Cabinet doors are held on a boring machine's table by a sprung rod, and this part is the foot that touches their finished faces. The rod is steel, 19.9 mm in diameter, with an M6 thread in its flat end; take that end and the rod's axis as datum. The drill tips hang 12.5 mm below it, and the foot must reach the door at least 3 mm before them. A 35 mm cutter turns with its axis 57 mm to the rear. The spring pushes with up to 90 N, and a door's edge may knock the foot sideways with 100 N. The fixing must not touch the door. 1,000 a year.

The foot should spread the load without marking paint, and its domed outside should let a badly aimed door ride off. Polypropylene is tough and softer than a door's finish, and a moulding gives the dome and the hollow underside in one shot.

The height is 16 mm, so the foot lands 3.5 mm before the drills. At 70 mm across it stays 4.5 mm clear of the cutter.

The wall is 2.5 mm and the underside is open. A ring inside, 11 mm in inner radius, stands just outside the rod and carries its push down to the door. At 90 N over the ring's 103 mm² that is 0.9 MPa, even if the rim carries nothing. The ring also leaves room for an 18 mm washer and a screw head, well above the door.

Rim and ring taper along one direction of pull, so a plain two-part mould is enough.

The model, in CadQuery:

```python
"""Pad. Z is the rod's axis, upward; z = 0 is the face on the door, and the end of the rod (the ram) sits at z = PAD_H."""

import math

import cadquery as cq

CLEAR = {4: 4.5, 5: 5.5, 6: 6.6, 8: 9}
PAD_D = 70
PAD_H = 16
PAD_RIM = 8
PAD_FLAT = 24
PAD_WALL = 2.5
PAD_BOSS = 11


def turned(*points):
    """A body of revolution about Z through (radius, z) corners."""
    return cq.Workplane("XZ").polyline(points).close().revolve()


def pad_dome(inset=0):
    """The pad's outside, or the room under it."""
    r, top = PAD_D / 2 - inset, PAD_H - inset
    start, end = (PAD_FLAT / 2, top), (r - 0.3, PAD_RIM - 0.7 * inset)
    # the arc leaves the flat along (1, -0.05)
    dx, dz = end[0] - start[0], end[1] - start[1]
    bulge = math.tan((math.atan2(-0.05, 1) - math.atan2(dz, dx)) / 2) / 2
    middle = ((start[0] + end[0]) / 2 - dz * bulge, (start[1] + end[1]) / 2 + dx * bulge)
    profile = (
        cq.Sketch()
        .segment(start, (0, top))
        .segment((0, top), (0, 0))
        .segment((0, 0), (r, 0))
        .segment((r, 0), end)
        .arc(end, middle, start)
        .assemble()
        .vertices(">>X[-2]")
        .fillet(3.5 - inset)
        .reset()
    )
    return cq.Workplane("XZ").placeSketch(profile).revolve()


# hollow, with a ring that takes the ram's push straight to the door
room = (
    pad_dome(PAD_WALL)
    .cut(turned((PAD_BOSS, 0), (PAD_BOSS + 1.4, 0), (PAD_BOSS + 1.65, PAD_H), (PAD_BOSS - 0.25, PAD_H)))
    .edges()
    .filter(lambda e: e.IsClosed() and e.Center().z > PAD_RIM)
    .fillet(0.8)
)

result = (
    pad_dome()
    .cut(room)
    .cut(cq.Workplane("XY").circle(CLEAR[6] / 2).extrude(PAD_H))
)
```
